One long side of the chassis box of a greenhouse pipe rail trolley. x runs from mid-length, y inward from the outer face, z up from the floor.
- Between end plates at x ±942; z 72 to 296, with covers lying on top.
- 25 mm axles at x ±790, z 90, fitted from below; M12 bearing bolts 49.5 to each side.
- 20 mm shafts at x -688 and 404, z 135; 32 mm boss at x 204, z 246; M6 at x -560, 0, 560, z 195.
- On top: M10 at x -852.5 and -757.5, y 30; M8 at x 26 and 790, y 31.5, and x 830 and 895, y 37; M5 clinch nuts at y 58, x ±260, ±400, ±445, ±680, ±905.
- Batteries lift out past y 68.5, x -168 to 181.
- 410 kg rests on the axles; 1.4 kN on the M10 pair, with gussets below.
- Outside covered up to z 217; the cover's flange lies on the wall from z 182 up. Damp air. 200 a year.

Everything on top needs a level face, so the wall is one 3 mm S235 sheet, laser cut and folded once into a 66 mm flange. That width takes the bearing feet and, inboard of them, the row of cover nuts. A separate angle would add a long weld.

With 410 kg at mid-span, each wall bends by about 795 N m. Through a window the section has some 16,300 mm³, so it sees 49 MPa. Five windows, hidden by the outer cover, can therefore go, and save 1.5 kg.

The axle openings are 28 mm slots, open at the bottom edge, so a complete axle goes in from below. Beside the batteries the flange is cut back to y 56, which turns 2.5 mm of clearance into 12.5. The holes for axles and shafts are laser cut from the same data as the opposite wall's, so they line up. Powder coat keeps the damp off.

CAD program (build123d, mm):

```python
"""Near wall. Outer face on y = 0."""

from build123d import *

SIDES = (-1, 1)  # toward -x, toward +x
CUT = Mode.SUBTRACT
CLEAR = {3: 3.4, 4: 4.5, 5: 5.5, 6: 6.6, 8: 9, 10: 11, 12: 13}  # clearance holes
CLINCH = {4: (5.4, 7.9, 2), 5: (6.4, 8.7, 2), 6: (8.7, 11, 4)}  # self-clinching nuts: shank, body, height
SHEET = 3
BOX_X, BOX_Y, BOX_LOW, BOX_TOP = 945, 245, 72, 296  # half length, half width, lower and upper edge
WALL_FLANGE = 66
WINDOW_ZS = (95, 172)
WALL_WINDOWS = [(-640, -505), (-380, -200), (-185, -5), (10, 190), (450, 590)]
POD_BOLT_Z = 195
POD_BOLT_XS = (-560, 0, 560)
LID_SCREW_Y = 187
LID_SCREW_XS, COVER_SCREW_XS = (-400, -260, 260, 400), (445, 680, 905)
BATTERY_NOTCH = (-180, 193, 189)  # in the walls' flanges, to lift the batteries out: from, to, half width
AXLE_X = 790
AXLE_D = 25
FLANGE_D = 180
AXLE_Z = FLANGE_D / 2
UNIT_BOLTS = 99
ROCKER_XS = (-688, 404)
ROCKER_Z = 135
BOSS_D = 32
BUSH_D = 20
LEVER_X = 204
LEVER_Z = 246
PILLOW_BOLTS = 95
PILLOW_Y = 215
PIVOT_X = -805
POST_Y = 213.5
INNER_POST_X = 26
OUTER_POST_X = 790
BRACKET_BOLTS = [(830, 208), (895, 208)]


def circles(d, spots, plane=Plane.XY):
    with BuildSketch(plane) as sketch:
        with Locations(*spots):
            Circle(d / 2)
    return sketch.sketch


def window(x0, x1, y0, y1, plane=Plane.XY, r=0):
    with BuildSketch(plane) as sketch:
        with Locations(((x0 + x1) / 2, (y0 + y1) / 2)):
            Rectangle(abs(x1 - x0), abs(y1 - y0))
        if r:
            fillet(sketch.vertices(), r)
    return sketch.sketch


def folded(line, t, plane=Plane.XY):
    """Section of a sheet that lies to the left of a line; the inner bend radius is one thickness."""
    line = [Vector(*p) for p in line]
    ways = [(b - a).normalized() for a, b in zip(line, line[1:])]
    pairs = list(zip(ways[:1] + ways, ways + ways[-1:]))
    other = [p + Vector(-(a + b).Y, (a + b).X) * (t / (1 + a.dot(b))) for p, (a, b) in zip(line, pairs)]
    with BuildSketch(plane) as sketch:
        Polygon(*line, *other[::-1], align=None)
        for p, q, (a, b) in list(zip(line, other, pairs))[1:-1]:
            outer, inner = (p, q) if a.cross(b).Z > 0 else (q, p)
            fillet(sketch.vertices().sort_by_distance(inner)[0], t)
            fillet(sketch.vertices().sort_by_distance(outer)[0], 2 * t)
    return sketch.sketch


def slots(length, width, spots, plane=Plane.XY, turn=0):
    with BuildSketch(plane) as sketch:
        with Locations(*spots):
            SlotOverall(length, width, rotation=turn)
    return sketch.sketch


lids = [*LID_SCREW_XS, *(s * x for s in SIDES for x in COVER_SCREW_XS)]
top = Plane.XY.offset(BOX_TOP)
with BuildPart() as wall:
    extrude(folded([(WALL_FLANGE, BOX_TOP), (0, BOX_TOP), (0, BOX_LOW)], SHEET, Plane.YZ), amount=BOX_X - SHEET, both=True)
    extrude(slots(2 * (AXLE_Z - BOX_LOW) + AXLE_D + 3, AXLE_D + 3, [(s * AXLE_X, BOX_LOW) for s in SIDES], Plane.XZ, 90), amount=-SHEET, mode=CUT)  # the axles go in from below
    for d, spots in ((CLEAR[12], [(s * AXLE_X + k * UNIT_BOLTS / 2, AXLE_Z) for s in SIDES for k in SIDES]),
                     (BUSH_D + 0.2, [(x, ROCKER_Z) for x in ROCKER_XS]),
                     (BOSS_D + 0.2, [(LEVER_X, LEVER_Z)]),  # pilots the lever's boss, and lets the reamer through
                     (CLEAR[6], [(x, POD_BOLT_Z) for x in POD_BOLT_XS])):
        extrude(circles(d, spots, Plane.XZ), amount=-SHEET, mode=CUT)
    for d, spots in ((CLEAR[10], [(PIVOT_X + k * PILLOW_BOLTS / 2, PILLOW_Y) for k in SIDES]),
                     (CLEAR[8], [(INNER_POST_X, POST_Y), (OUTER_POST_X, POST_Y), *BRACKET_BOLTS]),
                     (CLINCH[5][0], [(x, LID_SCREW_Y) for x in lids])):
        extrude(circles(d, [(x, BOX_Y - y) for x, y in spots], top), amount=-SHEET, mode=CUT)
    extrude(window(*BATTERY_NOTCH[:2], BOX_Y - BATTERY_NOTCH[2], 2 * WALL_FLANGE, top, 5), amount=-SHEET, mode=CUT)
    for x0, x1 in WALL_WINDOWS:
        extrude(window(x0, x1, *WINDOW_ZS, Plane.XZ, 15), amount=-SHEET, mode=CUT)

result = wall.part
```
